If the lift of a wafer load port runs past its travel, a rubber buffer at either end has to stop it, and this block holds the buffer out from the 15 mm aluminium wall that carries the lift's rails. The buffer is 15 mm across and 15 mm long with an M4 stud of 10 mm; its axis runs along the travel, 34 mm out from the wall's front face, to meet the middle of the lift's 12 mm plate, and its free end stands 3 mm beyond the plate's last normal position. The worst steady load is the drive's peak push with the lift's weight, 580 N + 20 kg x 9.81 m/s² = 780 N along the buffer's axis. Behind the buffer's foot 26 mm is free at the upper end and more at the lower one; one design should serve both ends, 800 pieces a year.

The block is a short bracket loaded 34 mm from its wall, so what matters is its root: 780 N x 34 mm = 26.5 N m. I mill it from 6061 aluminium bar as a plain block, 36 mm wide, 44 mm out from the wall and 20 mm along the travel, and anodise it. Even with both screw holes taken off the width, the root sees 26.5 N m / (26 x 20² / 6 mm³) = 15 N/mm². Two M5 screws come through the wall from behind, 20 mm apart at mid-height. The block tips about its edge 10 mm away, which pulls each with 26.5 N m / 10 mm / 2 = 1.3 kN, well within an M5. The M4 thread for the buffer is 12 mm deep for its 10 mm stud. The block ends 10 mm beyond that axis, so the whole foot of the rubber is supported. Being symmetrical, the same piece is turned over for the other end, and its 20 mm fits the 26 mm there.

The part in FreeCAD (millimetres):

```python
"""Buffer block."""

import FreeCAD as App
import Part
from FreeCAD import Vector


def grid(us, vs):
    return [(u, v) for u in us for v in vs]


def pair(half, middle=0):
    return (middle - half, middle + half)


PITCH = {2: 0.4, 3: 0.5, 4: 0.7, 5: 0.8, 6: 1, 8: 1.25, 10: 1.5}
RAIL_15 = dict(w=15, h=15, waist=11, pitch=60, hole=4.5, head=7.5, sink=5.3, top=28, gap=4.3, wide=34, long=61.4, block=39.4, along=26, across=26, m=4, deep=5)
LIFT_PLATE_T = 12
BUFFER_BLOCK_T = 20
BUFFER_HOLES = grid(pair(10), [0])
BUFFER_OUT = RAIL_15["top"] + LIFT_PLATE_T / 2


def block(xs, ys, zs):
    return Part.makeBox(xs[1] - xs[0], ys[1] - ys[0], zs[1] - zs[0], Vector(xs[0], ys[0], zs[0]))


def drill(shape, places, inward, d, depth):
    for place in places:
        shape = shape.cut(Part.makeCylinder(d / 2, depth, place, inward))
    return shape


def tap(shape, places, inward, m, depth):
    """Blind tapped holes; the core hole runs three pitches deeper."""
    shape = drill(shape, places, inward, m, depth)
    return drill(shape, places, inward, m - PITCH[m], depth + 3 * PITCH[m])


holder = block(pair(18), (-BUFFER_OUT - 10, 0), pair(BUFFER_BLOCK_T / 2))
holder = tap(holder, [Vector(x, 0, z) for x, z in BUFFER_HOLES], Vector(0, -1, 0), 5, 13)
holder = tap(holder, [Vector(0, -BUFFER_OUT, BUFFER_BLOCK_T / 2)], Vector(0, 0, -1), 4, 12)

result = holder.removeSplitter()
Part.show(result)
```
